A round push key for a handheld controller, three per set and 300,000 a year. It passes a thumb's press to a tactile switch and has no other fixing, so the case must keep it from falling out.

Heights are from the controller's underside. The case hole is 9.7 mm across, and its mouth at the back widens to 10.3 mm. The case's inner face is at 42.7. Outside, the surface round the hole is at 47 to 47.6, and one of the three positions has a protective rim at 49.4 that the key mustn't pass. The switch plunger is 3.4 mm across, with its top at 45.6, travels 0.3 mm and needs about 1.6 N. Neighbouring keys begin 6.0 mm from this key's axis. At assembly the keys lie face down in the case, and the board with all its plungers is lowered onto them at once.

The case keeps the key in, so it gets a flange at its lower end, 10.8 mm across and 1 mm thick. That's wider than the 10.3 mm mouth and still clear of the neighbours at 6.0 mm. The flange top sits 0.2 mm below the case, so the key rests on its switch and doesn't jam against the shell.

The body tapers from 9.2 to 9.0 mm, slides freely in the hole and ends at 49.4, level with the protective rim. Its top edge is rounded.

Many plungers arriving together won't all be true, so the socket opens in a funnel before it narrows to 3.7 mm. A smaller hole continues above the plunger and leaves 1.5 mm under the top, which keeps the moulding from sinking there. It's ABS, and the mould needs no slides.

The model, in FreeCAD:

```python
"""Centre key."""

import math
import FreeCAD as App
import Part
from FreeCAD import Vector

DRAFT = 0.6
KEY_TOP = 49.4
KEY_SEAT = 42.5
CENTRE_KEY_D = 9
PLUNGER_D, PLUNGER_TOP, LEAD_IN = 3.4, 45.6, 0.5  # tactile switch 6 x 6 x 17


def tan(degrees):
    return math.tan(math.radians(degrees))


def peg(x, y, root, tip, d, draft=DRAFT):
    """A round boss or hole, d across at its tip."""
    h = abs(tip - root)
    return Part.makeCone(d / 2 + h * tan(draft), d / 2, h, Vector(x, y, root), Vector(0, 0, tip - root))


def key_socket(top):
    """A funnel leads the switch's plunger in. The key lies on it, captive behind the face."""
    return [
        peg(0, 0, KEY_SEAT - 1, PLUNGER_TOP, PLUNGER_D + 0.3),
        peg(0, 0, KEY_SEAT - 1, KEY_SEAT - 1 + LEAD_IN / tan(25), PLUNGER_D + 0.3, 25),
        peg(0, 0, PLUNGER_TOP, top - 1.5, 2.4),
    ]


d = CENTRE_KEY_D
top = KEY_TOP

flange = Part.makeCylinder(d / 2 + 0.9, 1, Vector(0, 0, KEY_SEAT - 1))
key = Part.makeCone(d / 2 + 0.1, d / 2, top - KEY_SEAT, Vector(0, 0, KEY_SEAT))
rim = [e for e in key.Edges if abs(e.CenterOfMass.z - top) < 1e-4]
key = key.makeFillet(1, rim)
key = key.fuse(flange).removeSplitter()
for hole in key_socket(top):
    key = key.cut(hole)

result = key.removeSplitter()
Part.show(result)
```
